The port fin stands on a drone's tail tube, leans 9.5° inboard and carries one end of the stabiliser, the rudder and its servo. Datum: the tube's axis and rear end.

- **Tube:** 25 mm outside, wall 1.5, joined for good. A notch 5 mm wide and 8 deep in its underside sets the angle. Leads leave through its bore.
- **Stabiliser:** rests level 230.5 mm up, 38.3 inboard. M3 screws 31 and 56 mm aft. Between them goes a 4.5 × 12 × 6 mm contact with a 3 mm lead.
- **Rudder:** hinge line 67 mm aft, 3 mm rod, from 22 to 205 mm up the fin. Nose radius 5.8 mm at the bottom, 3.9 at the top, throw ±25°.
- **Servo:** 30 × 30 × 10 mm, output 44 mm ahead of the hinge. Horn 85 mm up. Flat cover 58 × 44 × 1 mm, sunk in the inboard side: its outer face lies 6.2 mm from the fin's middle plane, up to 2.7 mm below the surface.

The stabiliser presses down with 20 N, the servo pulls up to 81 N. Sun and rain.

Loads are low and the shape holds many pockets, so I print the fin in ASA, standing on its tip, then fill and paint it.

The servo sets the thickness. The section is 19 mm thick at the root and 10 at the tip, with chords of 171 and 76 mm. That leaves about 1.6 mm of plastic behind the servo at its thinnest. Round the servo the fin stays solid for its screws. Elsewhere it is mostly hollow, with 1.3 mm walls.

At the foot a 30 mm bullet takes the tube 60 mm deep. A key of 4.9 mm in the tube's notch sets the lean while the glue cures. Behind the tube a 20 mm bore leads the wires up into the fin.

A cove follows the rudder's nose with 0.8 mm of gap, and the rod turns in 3.3 mm eyes. The top is cut level for the stabiliser, with two melted-in M3 inserts. The contact's pocket lies between them, and a 4 mm hole brings its lead.

The part in CadQuery (millimetres):

```python
"""Port fin. The origin lies on the tube's axis, 1005 mm ahead of the tube's rear end; x runs outboard, y aft, z up."""

import math
import cadquery as cq

SIDES = (1, -1)  # either way from a middle
BOND = 0.1  # glue line round the contact
WALL = 1.3  # printed walls: two beads
INSERT_D, INSERT_L = 4, 4  # heat-set insert M3
TRAILING_EDGE = 1.2
STATIONS = (0, 0.02, 0.05, 0.1, 0.17, 0.25, 0.35, 0.5, 0.65, 0.8, 0.9, 1)
END_GAP = 0.5
BOOM_X, BOOM_Z, BOOM_D, BOOM_WALL = 432, 281, 25, 1.5
TUBE_NOTCH = (5, 8)
FIN_LEAN, STAB_Z, STAB_LAND = 9.5, 513, 1.5
FIN_ROOT, FIN_TIP = (951, 171, 19), (1020, 76, 10)  # leading edge, chord, thickness
BULLET_D, BULLET_Y, TAIL_TUBE_END = 30, (945, 1128), 1005
RUDDER_Y, RUDDER_SPAN, RUDDER_HORN = 1072, (22, 205), 85
STAB_SCREWS = (16, 41)
CONTACT, CONTACT_Y, CONTACT_H = (4.5, 12), sum(STAB_SCREWS) / 2, (6, 3.5)  # between port fin and stabiliser, and its depth in each
ROD_EYE = 3.3
LINK_L = 44
SERVO, SERVO_GAP, SERVO_AXIS, SERVO_LUGS, SERVO_LUG_T = (30, 30, 10), 3, 7.5, 36, 1.6
SERVO_PLUG, LEAD_WAY = (4, 8, 8), (9, 4.5)  # each way passes the plug
COVER, COVER_X, COVER_SCREWS, COVER_SEAT = (58, 44, 1), 17, 48, 5.2


def block(x0, x1, y0, y1, z0, z1):
    (x0, x1), (y0, y1), (z0, z1) = sorted((x0, x1)), sorted((y0, y1)), sorted((z0, z1))
    return cq.Workplane("XY", origin=(x0, y0, z0)).box(x1 - x0, y1 - y0, z1 - z0, centered=False)


def rod(a, b, d):
    way = cq.Vector(b) - cq.Vector(a)
    return cq.Workplane(cq.Plane(a, normal=way)).circle(d / 2).extrude(way.Length)


def swell(s):
    """Half thickness of a NACA four-digit section of thickness 1, at the share s of its chord."""
    return 5 * (0.2969 * math.sqrt(s) - 0.126 * s - 0.3516 * s ** 2 + 0.2843 * s ** 3 - 0.1036 * s ** 4)


def foil_height(thickness, s):
    return thickness * swell(s) + TRAILING_EDGE / 2 * s


def foil_curve(chord, thickness, side, inset=0.0, last=1.0):
    """The upper (side 1) or lower side of a section, in the y-z plane."""
    shares, points = [s for s in STATIONS if s <= last], [cq.Vector(0, 1.15 * inset, 0)]
    for s in shares[1:]:
        slope = (foil_height(thickness, s) - foil_height(thickness, s - 1e-4)) / (1e-4 * chord)
        step = inset / math.hypot(1, slope)
        points.append(cq.Vector(0, s * chord + step * slope, side * (foil_height(thickness, s) - step)))
    return cq.Edge.makeSpline(points, parameters=[math.sqrt(s) for s in shares])


def foil(chord, thickness, inset=0.0, last=1.0):
    a, b = [foil_curve(chord, thickness, side, inset, last) for side in SIDES]
    return cq.Wire.assembleEdges([a, cq.Edge.makeLine(a.endPoint(), b.endPoint()), b])


FIN_HEIGHT = (STAB_Z - BOOM_Z) / math.cos(math.radians(FIN_LEAN))
FIN_TOP_X = BOOM_X - FIN_HEIGHT * math.sin(math.radians(FIN_LEAN))


def on_fin(body):
    """Places a body given in the axes of the port fin on its boom: x up the fin, z inboard."""
    return body.rotate((0, 0, 0), (0, 1, 0), -90 - FIN_LEAN)


def fin_row(h):
    return [a + (b - a) * h / FIN_HEIGHT for a, b in zip(FIN_ROOT, FIN_TIP)]


def fin_shape(h0, h1, inset=0.0):
    sections = []
    for h in (h0, h1):
        front, chord, thickness = fin_row(h)
        section = foil(chord, thickness, inset, 0.8 if inset else 1)
        sections.append(section.moved(cq.Location((h, front, 0))))
    return cq.Workplane(obj=cq.Solid.makeLoft(sections, True))


def bullet_shape():
    (a, b), r = BULLET_Y, BULLET_D / 2
    return (
        cq.Workplane("XY")
        .spline([(r, TAIL_TUBE_END + 20), (0.75 * r, b - 35), (2, b)], tangents=[(0, 1), (-0.45, 1)])
        .lineTo(0, b)
        .lineTo(0, a)
        .lineTo(r - 1, a)
        .lineTo(r, a + 8)
        .close()
        .revolve(360, (0, 0, 0), (0, 1, 0))
    )


def on_rudder_link(body):
    """Places a body given in the axes of the rudder's linkage."""
    return on_fin(body.rotate((0, 0, 0), (0, 1, 0), 180).translate((RUDDER_HORN, RUDDER_Y, 0)))


COVER_Y = SERVO[1] / 2 - SERVO_AXIS - LINK_L  # middle of the servo and its cover
SERVO_X = SERVO_GAP + SERVO[0] / 2


def rudder_row(h):
    front, chord, thickness = fin_row(h)
    return h, foil_height(thickness, (RUDDER_Y - front) / chord)


def cove(*rows):
    """The room for a control surface, which follows its nose from row to row."""
    (x0, y0), *between, (x1, y1) = [(x, -r - 0.8) for x, r in rows]
    corners = [(x0 - END_GAP, y0), *between, (x1 + END_GAP, y1), (x1 + END_GAP, 100), (x0 - END_GAP, 100)]
    return cq.Workplane("XY").polyline(corners).close().extrude(20, both=True)


def servo_bay():
    """The pocket for a servo, its lugs, cover, screws and lead, in the linkage's axes."""
    length, width, height = SERVO
    bay = (
        cq.Workplane("XY", origin=(COVER_X, COVER_Y, -COVER_SEAT))
        .rect(COVER[0] + 0.6, COVER[1] + 0.6)
        .extrude(-10)
        .edges("|Z")
        .fillet(3.3)
        .union(block(-3, SERVO_GAP + length + 4, COVER_Y - width / 2 - 0.4, COVER_Y + width / 2 + 0.4, -6, height / 2 + 0.2))
        .union(block(SERVO_X - 4.4, SERVO_X + 4.4, COVER_Y - COVER[1] / 2 - 0.3, COVER_Y + COVER[1] / 2 + 0.3, -6, SERVO_LUG_T / 2))
    )
    for s in SIDES:  # pilot holes for tapping screws 2.2
        bay = bay.union(rod((SERVO_X, COVER_Y + s * SERVO_LUGS / 2, 0), (SERVO_X, COVER_Y + s * SERVO_LUGS / 2, 5.7), 1.7))
        bay = bay.union(rod((COVER_X + s * COVER_SCREWS / 2, COVER_Y, -6), (COVER_X + s * COVER_SCREWS / 2, COVER_Y, 2), 1.7))
    for end, low in ((SERVO_GAP + length + SERVO_PLUG[2] + 2, -6), (COVER_X + COVER[0] / 2 + 6, -LEAD_WAY[1] / 2)):  # the plug's room, and its way in
        bay = bay.union(block(length, end, -LINK_L - LEAD_WAY[0] / 2, -LINK_L + LEAD_WAY[0] / 2, low, LEAD_WAY[1] / 2))
    return bay


def contact_pocket():
    """The room for the two halves of the contact at the port fin's tip, in the stabiliser's axes."""
    x, y = CONTACT[0] / 2 + BOND, CONTACT[1] / 2 + BOND
    return block(STAB_SCREW_X - x, STAB_SCREW_X + x, CONTACT_Y - y, CONTACT_Y + y, -STAB_LAND - CONTACT_H[0], -STAB_LAND + CONTACT_H[1])


RUDDER_ROD_START = RUDDER_SPAN[0] - 12
FIN_TOP = STAB_Z - STAB_LAND - BOOM_Z
STAB_ON_BOOM = (-BOOM_X, FIN_TIP[0], STAB_Z - BOOM_Z)
STAB_SCREW_X = round(FIN_TOP_X + 0.5, 1)


def servo_block():
    """The solid part of a hollow surface, round a servo's bay."""
    return block(COVER_X - COVER[0] / 2 - 2, COVER_X + COVER[0] / 2 + 2, COVER_Y - COVER[1] / 2 - 2, 50, -20, 20)


def fin_shell():
    cell = fin_shape(BULLET_D / 2 + 2, FIN_HEIGHT - 22, WALL).intersect(block(0, FIN_HEIGHT, 900, RUDDER_Y - 10, -20, 20))
    key = TUBE_NOTCH[0] / 2 - 0.05  # in the tail tube's notch
    fin = (
        on_fin(fin_shape(4, FIN_HEIGHT + 5))
        .intersect(block(-100, 100, BULLET_Y[0], BULLET_Y[1] - 9, -20, FIN_TOP))
        .union(bullet_shape())
        .cut(on_fin(cell).cut(on_rudder_link(servo_block())))
        .cut(rod((0, BULLET_Y[0], 0), (0, TAIL_TUBE_END + 0.1, 0), BOOM_D + 0.3))
        .cut(rod((0, TAIL_TUBE_END, 0), (0, TAIL_TUBE_END + 40, 0), BOOM_D - 5))
        .cut(on_fin(block(0, BULLET_D / 2 + 4, TAIL_TUBE_END + 1, TAIL_TUBE_END + 35, -4, 4)))
        .cut(on_fin(cove(*map(rudder_row, RUDDER_SPAN)).translate((0, RUDDER_Y, 0))))
        .cut(on_fin(rod((RUDDER_ROD_START - 0.5, RUDDER_Y, 0), (FIN_HEIGHT + 5, RUDDER_Y, 0), ROD_EYE)))
        .cut(on_rudder_link(servo_bay()))
        .union(block(-key, key, TAIL_TUBE_END - TUBE_NOTCH[1] + TUBE_NOTCH[0] / 2, TAIL_TUBE_END + 1, BOOM_WALL - BOOM_D / 2, -BOOM_D / 2 - 1))
    )
    for y in STAB_SCREWS:
        fin = fin.cut(rod((STAB_SCREW_X, y, 0), (STAB_SCREW_X, y, -STAB_LAND - INSERT_L - 2), INSERT_D).translate(STAB_ON_BOOM))
    return fin


result = (
    fin_shell()
    .cut(contact_pocket().translate(STAB_ON_BOOM))  # with the way for the elevator's lead
    .cut(on_fin(rod(*[(FIN_HEIGHT - down, FIN_TIP[0] + CONTACT_Y, 0) for down in (25, 6)], 4)))
)
```
